Plastic pellets are melted in this tube by a 19.8 mm screw and four band heaters, each 34 mm in bore and 56 mm long, at up to 260 °C and 10 MPa. It hangs from an aluminium feed block that must stay under 65 °C; from the block's underside, the heaters occupy 41 to 285 mm down, the screw ends at 265 mm and an M24 x 1.5 nozzle screws in from below at 289 mm. The block centres it in a 40 mm bore about 3 mm deep and holds it by four M6 threads on a 54 mm circle, an earth wire must attach near the top, and 1,500 barrels are used a year.

The barrel has to be hot along the heaters and cool at its flange. I turn it from 42CrMo4 with a 34 mm outside to suit the heaters and a 20 mm bore, 0.1 mm clear of the screw all round.

Between flange and heaters the outside drops to 24 mm for 26 mm of length. That 138 mm² ring passes 42 × 138 × 10⁻⁶ × 195 / 0.026 = 43 W. It also carries the melt's pull: 10 MPa on 314 mm² is 3.1 kN, or 23 MPa.

The bore is hardened by induction below the neck against wear, then honed straight; at 269 mm long and 20 mm wide it is too slender to grind. The neck itself stays soft.

The flange is 68 mm across and 12 mm thick, with a ground spigot that centres it in the block. It has a separate M6 thread for the earth. At the lower end, a short relief ahead of the thread leads the nozzle in.

The part in CadQuery (millimetres):

```python
"""Barrel. Z points up, and the feed block's underside is at z = -3."""

import cadquery as cq

EDGE = 0.5  # broken edge
PLAY = 0.04
CLEAR = {3: 3.4, 4: 4.5, 5: 5.5, 6: 6.6, 8: 9, 10: 11, 12: 13.5, 16: 17.5, 24: 25}  # ISO 273
FEED_Z = (-3, 62)
CHAMBER = 40
BARREL = 34
BORE = 20
BARREL_Z = (FEED_Z[0], -292)
BARREL_PCD = 54
BARREL_FLANGE, HEAT_BREAK, BARREL_SPIGOT = (68, 12), (24, 26), 2.9  # diameter and length; the neck lets about 40 W up to the flange, which the air-cooled feed block keeps under 65 C

NOZZLE_THREAD, NOZZLE_RELIEF = 18, 4
BARREL_NECK = (BARREL_Z[0] - BARREL_FLANGE[1] - HEAT_BREAK[1], BARREL_Z[0] - BARREL_FLANGE[1])
BARREL_TOP = BARREL_Z[0] + BARREL_SPIGOT

spigot = CHAMBER - PLAY / 2  # its spigot centres it in the feed block, metal on metal
outside = [
    (BARREL / 2 - EDGE, BARREL_Z[1]),
    (BARREL / 2, BARREL_Z[1] + EDGE),
    (BARREL / 2, BARREL_NECK[0]),
    (HEAT_BREAK[0] / 2, BARREL_NECK[0]),
    (HEAT_BREAK[0] / 2, BARREL_NECK[1]),
    (BARREL_FLANGE[0] / 2 - EDGE, BARREL_NECK[1]),
    (BARREL_FLANGE[0] / 2, BARREL_NECK[1] + EDGE),
    (BARREL_FLANGE[0] / 2, BARREL_Z[0] - EDGE),
    (BARREL_FLANGE[0] / 2 - EDGE, BARREL_Z[0]),
    (spigot / 2, BARREL_Z[0]),
    (spigot / 2, BARREL_TOP - EDGE),
    (spigot / 2 - EDGE, BARREL_TOP),
]
inside = [
    (12.5, BARREL_Z[1]),
    (12.5, BARREL_Z[1] + NOZZLE_RELIEF),
    (12, BARREL_Z[1] + NOZZLE_RELIEF),
    (12, BARREL_Z[1] + NOZZLE_THREAD),
    (11.25, BARREL_Z[1] + NOZZLE_THREAD),
    (11.25, BARREL_Z[1] + NOZZLE_THREAD + 4),
    (BORE / 2, BARREL_Z[1] + NOZZLE_THREAD + 4.5),
    (BORE / 2, BARREL_TOP - EDGE),
    (BORE / 2 + EDGE, BARREL_TOP),
]

flange_top = cq.Workplane("XY", origin=(0, 0, BARREL_Z[0]))

result = (
    cq.Workplane("XZ")
    .polyline(outside + inside[::-1])
    .close()
    .revolve(360, (0, 0), (0, 1))
    # holes
    .copyWorkplane(flange_top)
    .polarArray(BARREL_PCD / 2, 45, 360, 4)
    .hole(CLEAR[6], BARREL_FLANGE[1])
    # earth thread
    .copyWorkplane(flange_top)
    .pushPoints([(-BARREL_PCD / 2, 0)])
    .hole(6, BARREL_FLANGE[1] + 2)
)
```
